The neutral of a pole transformer is earthed outside the tank through a slack 50 mm² copper loop, which a crew unclamps for testing; this part carries the loop's clamp above a slim bushing and connects it to the bushing's stem. From the part's underside, the M12 stem reaches 14 mm up, a gasket lies in a 26 mm recess in the porcelain's 36 mm rim, and the clamp's underside is 120 mm up, with an M10 thread 20 mm deep. No line pulls on it, rain and -25 to +40 °C surround it, and the yearly need is 500.

This is a conducting post with a thread at each end, so I turn it in one piece from 32 mm brass hexagon bar. A 12 mm length of the hexagon is left for the spanner.

The foot is 31 mm across: it covers the 26 mm gasket recess and still comes out of the same bar. Its M12 thread is 17 mm deep against 14 mm of stem, so the foot squeezes the gasket before the stem bottoms. As the loop is slack, there is no peg against turning.

The body is 28 mm thick, then 24 mm, and ends in a 15 mm neck. The neck has 177 mm² of brass; at about a quarter of copper's conductivity, that nearly matches the 50 mm² loop.

The M10 stud is 12.5 mm long, well short of the clamp's 20 mm thread, so the clamp lands on the neck's shoulder. That face then carries the current, rather than the thread alone.

The model, in CadQuery:

```python
"""Slim cap."""

from math import ceil, copysign, radians, sqrt, tan
import cadquery as cq

PITCH = {5: 0.8, 6: 1, 8: 1.25, 10: 1.5, 12: 1.75}
DRILL_POINT = 140
STEM_D = 12
STEM_IN_CAP = 14
STEM_TAPPED = STEM_IN_CAP + 3
SLIM_CAP_D = 28
SLIM_CAP_H = 96
SLIM_NECK_H = 24
SLIM_AF = 32
SLIM_HEX_Z = 48
SLIM_STUD = 12.5


def turned(points):
    """A section revolved about Z, from corners (r, z)."""
    return cq.Workplane("XZ").polyline(points).close().revolve(360, (0, 0, 0), (0, 1, 0))


def hexagon(af, height, z=0):
    """A hexagon with both ends chamfered at 30 degrees."""
    point = af / sqrt(3) + 0.1
    drop = (point - af / 2) * tan(radians(30))
    face = af / 2 - 0.1
    blank = turned([(0, z), (face, z), (point, z + drop), (point, z + height - drop), (face, z + height), (0, z + height)])
    return cq.Workplane("XY").workplane(offset=z).polygon(6, 2 * af / sqrt(3)).extrude(height).intersect(blank)


def tap_drill(d, pitch):
    return round(d - pitch, 1)


def relief(pitch):
    """The width of the groove in which a thread ends."""
    return ceil(3.2 * pitch) / 2


def stud(d, pitch, shoulder, tip):
    """Corners of an outside thread, from the relief at its shoulder to the lead-in at its tip."""
    way, deep = copysign(1, tip - shoulder), round(0.7 * pitch, 1)
    start = shoulder + way * relief(pitch)
    return [(d / 2 - deep, shoulder), (d / 2 - deep, start), (d / 2, start), (d / 2, tip - way * deep), (d / 2 - deep, tip)]


def drilled(d, mouth, floor, point=DRILL_POINT):
    """Corners of a blind hole, from its mouth to the drill's point."""
    return [(d / 2, mouth), (d / 2, floor), (0, floor + copysign(d / 2 / tan(radians(point / 2)), floor - mouth))]


def tapped(d, mouth, floor):
    """Corners of a blind thread, drilled two pitches deeper than it is tapped."""
    pitch = PITCH[d]
    return [(d / 2, mouth), (d / 2, floor), *drilled(tap_drill(d, pitch), floor, floor + copysign(2 * pitch, floor - mouth))]


def blind_thread(d, mouth, floor):
    return turned([(0, mouth), *tapped(d, mouth, floor)])


r, neck = SLIM_CAP_D / 2, SLIM_CAP_H + SLIM_NECK_H
part = turned([(0, 0), (r + 1.5, 0), (r + 1.5, 8), (r, 10), (r, SLIM_HEX_Z + 24), (r - 2, SLIM_HEX_Z + 26), (r - 2, SLIM_CAP_H - 6), (7.5, SLIM_CAP_H), (7.5, neck),
               *stud(10, PITCH[10], neck, neck + SLIM_STUD), (0, neck + SLIM_STUD)])
part = part.faces("<Z").edges().fillet(0.5)
part = part.union(hexagon(SLIM_AF, 12, SLIM_HEX_Z))
part = part.cut(blind_thread(STEM_D, 0, STEM_TAPPED))

result = part
```
